Two of these side members hold a pair of load wheels and let them rock under a pallet truck's support leg.

- Datum: the rocking axis, 55 above the floor.
- Pivot: a fixed pin of 20, running in a wrapped bush, 23 outside and 10 long.
- Wheels: 85 in diameter, on axles 110 apart and 12.5 below the datum. The axle ends are 20.01 in diameter and must not turn or slide in the plate.
- Across the truck: the wheels' support washers end 38 from the wheels' middle, and the leg's slot wall is at 48. A 1.5 shim shares that gap.
- Room: 100 each way along the truck, 30 up, 40 down.
- Load: 5.5 kN at the pivot, shared by the two axles.
- Floor dust and damp mopping.
- 600 a year.

With 10 mm between washer and slot wall and 1.5 mm taken by the shim, an 8 mm plate leaves 0.5 mm of play. Laser-cut S355 suits this flat shape, but the holes are reamed in a jig because both carry fits.

The axle holes are 19.97, a press of 0.04 on the axles, so the two plates and two axles form a rigid frame. The bush seat is 23. The bush sits flush with the outer face, where the shim runs, and stands 2 mm proud inside.

The outline is 152 long. It is deepest over the pivot, 55.5 mm, and falls toward rounded ends. Each axle takes 2.75 kN at 55 mm, which is 151 N·m at the pivot. Across the section left by the bush hole this gives about 50 MPa. The lower edge stays 21.5 mm off the floor.

CAD program (OpenSCAD, mm):

```openscad
// Bogie plate.

$fn = 96;

BOGIE_Z = 55;
BOGIE_PITCH = 110;
BOGIE_T = 8;
AXLE_D = 20;
BOGIE_BUSH_D = 23;
LOAD_WHEEL_D = 85;

SIDES = [-1, 1];
AXLE_HOLE = AXLE_D - 0.03;
eps = 0.01;

drop = LOAD_WHEEL_D / 2 - BOGIE_Z;
half = [
    [BOGIE_PITCH / 2 + 21, drop - 21, 20],
    [BOGIE_PITCH / 2 + 21, drop + 21, 20],
    [12, 22, 30]
];

// A half outline and its mirror image in the first coordinate.
function both_sides(points) = concat(
    points,
    [for (i = [len(points) - 1:-1:0]) [-points[i][0], points[i][1], points[i][2]]]
);

function xy(p) = [p[0], p[1]];
function unit(v) = v / norm(v);

// Arc of radius r at the convex corner p, between its neighbours a and b.
function corner(a, p, b, r) =
    let (
        u = unit(a - p),
        v = unit(b - p),
        h = acos(u * v) / 2,
        c = p + unit(u + v) * r / sin(h),
        start = p + u * r / tan(h) - c,
        a0 = atan2(start[1], start[0]),
        turn = 180 - 2 * h,
        n = ceil($fn * turn / 360)
    )
    [for (i = [0:n]) c + r * [cos(a0 + turn * i / n), sin(a0 + turn * i / n)]];

// A closed counterclockwise outline through (u, v, radius).
module outline(points) {
    n = len(points);
    polygon([
        for (i = [0:n - 1])
            each corner(xy(points[(i + n - 1) % n]), xy(points[i]),
                        xy(points[(i + 1) % n]), points[i][2])
    ]);
}

module hole(d, x, z) {
    translate([x, 0, z])
        rotate([90, 0, 0])
            cylinder(d = d, h = BOGIE_T + 2 * eps, center = true);
}

difference() {
    rotate([90, 0, 0])
        linear_extrude(height = BOGIE_T, center = true)
            outline(both_sides(half));

    for (s = SIDES)
        hole(AXLE_HOLE, s * BOGIE_PITCH / 2, drop);
    hole(BOGIE_BUSH_D, 0, 0);
}
```
